A kiosk's cup arm turns on a vertical shaft. After power-up the control must find the arm's start position, so something on the shaft has to trip a sensor there.

- Datum: the shaft's axis and its flat lower end face.
- The end face is about 11 to 12 mm across and has an M3 thread, 8 mm deep.
- An inductive sensor, 8 mm in diameter, looks straight down. Its centre is 33 mm from the axis and its face 1.5 mm above the end face. It senses any metal within 2 mm.
- A belt pulley of 42 mm diameter ends 1 mm above the end face, so the part must stay below.
- From the sensor the shaft turns 180 degrees clockwise, seen from above. A lead screw stands 90 degrees counterclockwise, 36 to 44 mm from the axis.
- The start angle must be adjustable at assembly.
- Damp chamber; no load but its own weight.
- 200 a year.

The part only has to put metal under the sensor at one angle. A flat finger screwed against the shaft's end does that: its top lies in the end face's plane, 1.5 mm from the sensor and within its 2 mm range.

The finger is 10 mm wide and ends 38 mm from the axis, so it covers the whole 8 mm sensor face with 1 mm to spare on each side. That is longer than the 36 mm at which the lead screw begins, but the shaft turns the other way and the finger never gets there.

Round the screw it widens to a 16 mm disc with a plain 3.4 mm hole. There is no key or flat, so the fitter turns it to the right angle and tightens the M3 screw with thread locker.

Laser-cut 304, 2 mm thick and tumbled, stays flat and doesn't rust. The sensor reads all metals, so stainless costs no range.

CAD program (CadQuery, mm):

```python
"""Swing flag: z runs up from the kiosk's floor, the shaft's end face lies at SHAFT_Z, and the sensor stands toward +y."""

import cadquery as cq

CLEAR = {3: 3.4, 4: 4.5, 5: 5.5, 6: 6.6, 8: 9}
SHAFT_Z = 547
FLAG_R = 33


def make_swing_flag():
    base = cq.Workplane("XY", origin=(0, 0, SHAFT_Z - 2))
    blade = base.box(10, FLAG_R + 5, 2, centered=(True, False, False)).edges("|Z").fillet(2)
    return (
        base.circle(16 / 2)
        .extrude(2)
        .union(blade)
        .faces(">Z")
        .workplane(origin=(0, 0, SHAFT_Z))
        .hole(CLEAR[3])
    )


result = make_swing_flag()
```
